Between neighbouring cells of a battery module we need a part that keeps them under pressure and still lets cooling air through. The cells are 173.9 mm wide, 71.7 mm thick and 204.6 mm high and stand at 78 mm pitch in two rows, whose centres are 222 mm apart with a 48 mm air duct between them; one part spans both rows, inside liner walls 415 mm apart, and air flows from both outer sides into the duct and along it to a fan at the front. Each row should be held with about 3 kN when new, and with well under the 30 kN at which the clamping frame yields once every cell has swollen by 2 mm; the room reaches 35 °C, and 224,000 parts are used a year.

A flat foam pad would press the cells but block the air, so the spring is made of ribs. Seven ribs, 3.5 mm wide and 8 mm thick overall, run across both rows and are squeezed into the 6.3 mm gap. They touch each cell on about 7 × 3.5 × 168 = 4,100 mm², so 3 kN means 0.7 N/mm². I estimate 18 kN a row after 2 mm of swelling; both forces need a trial.

A 2 mm web in the middle joins the ribs and leaves 2.15 mm for air against each cell. With the cells swollen, about 1 mm remains.

The window of 44 × 160 mm keeps the central duct open. The top and bottom ribs run on past it and hold the two halves together.

Silicone of 40 Shore A stays springy under long compression. The ribs are straight and alike on both faces, so a simple two-part mould opens across the thickness.

The model, in CadQuery:

```python
"""Air spacer. Air runs between its ribs from both sides to the window. The ribs are the block's spring, and are drawn free, 0.85 into each cell."""

import cadquery as cq

CELL_H = 204.6
LINER_T = 0.5
LINER_W = 416
SPACER_W, SPACER_FREE, SPACER_WEB = LINER_W - 2 * LINER_T - 0.4, 8, 2  # 40 Shore A: 3 kN a row in the 6.3 gap, 18 kN once each cell has swollen 2
SPACER_RIB, SPACER_RIBS = 3.5, 7
AIRWAY_W = 44
AIRWAY_H = 160

ribs = (
    cq.Workplane("YZ")
    .rarray((CELL_H - SPACER_RIB) / (SPACER_RIBS - 1), 1, SPACER_RIBS, 1)
    .rect(SPACER_RIB, SPACER_FREE)
    .extrude(SPACER_W / 2, both=True)
)
airway = cq.Workplane("XY").box(AIRWAY_W, AIRWAY_H, 2 * SPACER_FREE).edges("|Z").fillet(2)

spacer = (
    cq.Workplane("XY")
    .box(SPACER_W, CELL_H, SPACER_WEB)
    .union(ribs)
    .edges("|X")
    .filter(lambda e: abs(e.Center().z) < SPACER_WEB and abs(e.Center().y) < CELL_H / 2 - SPACER_RIB / 2)
    .chamfer(0.4)  # eases the ribs' roots
    .cut(airway)
)

result = spacer
```
